- This foot joins a sampler's right leg to the side of a gas chromatograph.
- Datum: the middle of the leg's flat lower end, 24 wide and 64 deep.
- The leg has two M4 threads, 26 in front of and behind the middle. Two M5 tie rods come down at 15 in front and behind. Their sleeve nuts, 7 across with countersunk heads of 10, are turned from below.
- The chromatograph's side is upright, 32 to the left. It has two M5 threads, 22 in front of and behind the middle, 37.5 below the leg's end.
- Loads: 120 N down, and at worst 10 N m that tips the machine forward.
- No screw head may hang below the part under the leg.
- 500 a year. The left leg needs a foot too, and may share its stock.

Two flat faces at right angles, one under the leg and one on the chromatograph, make an angle. As both feet can be sawn from one section, an extrusion die in 6063 pays, and in this one only holes are left to make.

The section is 7 thick, with a flange 46 wide and an upright 54 high. The root has a radius of 6, where the load turns the corner. The heel has only 2. The piece is 64 long, like the leg is deep.

The 120 N act 28.5 mm from the middle of the upright. That is 3400 N mm, and where the two screw holes leave 53 x 7 it makes 8 MPa. If this foot took all of the 10 N m, its two side screws, 44 apart, would each see 227 N, which is little for M5.

The M4 heads and the sleeve nuts are countersunk from below. The nuts pass through holes of 7.4, so they can be turned while the foot stays bolted on.

The part in build123d (millimetres):

```python
"""Right foot."""

import math
from build123d import *

BEAM_Z = 270
GROOVE_Y = (37, 67)
LEG_Y = 52
LEG_D = 64
LEG_H = 216
LEG_PORTS = {(0, -26): 90, (0, 26): 270}
FOOT_T = 7
FOOT_OUT = 14
FOOT_IN = 32
FOOT_BAR = 33
FOOT_R = 2
FOOT_ROOT_R = 6
FOOT_H = BEAM_Z - LEG_H
TIE_HOLES = [(0, y - LEG_Y) for y in GROOVE_Y]
SLEEVE_HEAD = 10
SLEEVE_HOLE = 7.4
LEFT_FOOT_HOLES, RIGHT_FOOT_HOLES = [[(y, FOOT_BAR / 2 - FOOT_H) for y in row] for row in ((10, -210), (22, -22))]  # M5 into the chromatograph
DOWN = (0, 0, -1)
CLEARANCE = {2: 2.4, 3: 3.4, 4: 4.5, 5: 5.5}
SINK = 2.24  # a countersunk head in diameters, ISO 10642
HANG = (Align.CENTER, Align.CENTER, Align.MAX)
CUT = Mode.SUBTRACT


def on(normal, level, points):
    """Places on the face that looks along normal at level; points give the other two coordinates."""
    k = [abs(n) for n in normal].index(1)
    return [Plane((*p[:k], level, *p[k:]), z_dir=normal).location for p in points]


def about(size, middle=0):
    return (middle - size / 2, middle + size / 2)


def block(x, y, z, mode=Mode.ADD):
    with Locations((min(x), min(y), min(z))):
        Box(abs(x[1] - x[0]), abs(y[1] - y[0]), abs(z[1] - z[0]), align=Align.MIN, mode=mode)


def patch(u, v, radius=0, mode=Mode.ADD):
    with Locations((sum(u) / 2, sum(v) / 2)):
        if radius:
            RectangleRounded(abs(u[1] - u[0]), abs(v[1] - v[0]), radius, mode=mode)
        else:
            Rectangle(abs(u[1] - u[0]), abs(v[1] - v[0]), mode=mode)


def corners(sketch, points):
    return [min(sketch.vertices(), key=lambda v: math.dist((v.X, v.Y), p)) for p in points]


def bore(places, d, depth, lead_in=0, point=False):
    with Locations(*places):
        Cylinder(d / 2, depth, align=HANG, mode=CUT)
        if lead_in:
            Cone(d / 2, d / 2 + lead_in, lead_in, align=HANG, mode=CUT)
        if point:
            with Locations((0, 0, -depth)):
                Cone(0, d / 2, 0.3 * d, align=HANG, mode=CUT)


def countersink(places, d, through):
    bore(places, CLEARANCE[d], through, lead_in=(SINK * d - CLEARANCE[d]) / 2)


side = -1
reach = LEG_D / 2
holes = RIGHT_FOOT_HOLES

outer, inner, front = side * FOOT_IN, side * (FOOT_IN - FOOT_T), -LEG_D / 2
with BuildPart() as angle:
    with BuildSketch(Plane.XZ.offset(front)) as section:
        patch((-side * FOOT_OUT, outer), (-FOOT_T, 0))
        patch((inner, outer), (-FOOT_H, 0))
        fillet(corners(section, [(outer, 0)]), FOOT_R)
        fillet(corners(section, [(inner, -FOOT_T)]), FOOT_ROOT_R)
    extrude(amount=reach - front)
    if -reach < front:
        block(about(2 * FOOT_IN), (-reach, front), (FOOT_BAR - FOOT_H, 0), CUT)
    countersink(on(DOWN, -FOOT_T, LEG_PORTS), 4, FOOT_T)
    bore(on(DOWN, -FOOT_T, TIE_HOLES), SLEEVE_HOLE, FOOT_T, (SLEEVE_HEAD - SLEEVE_HOLE) / 2)
    bore(on((side, 0, 0), outer, holes), CLEARANCE[5], FOOT_T)

result = angle.part
```
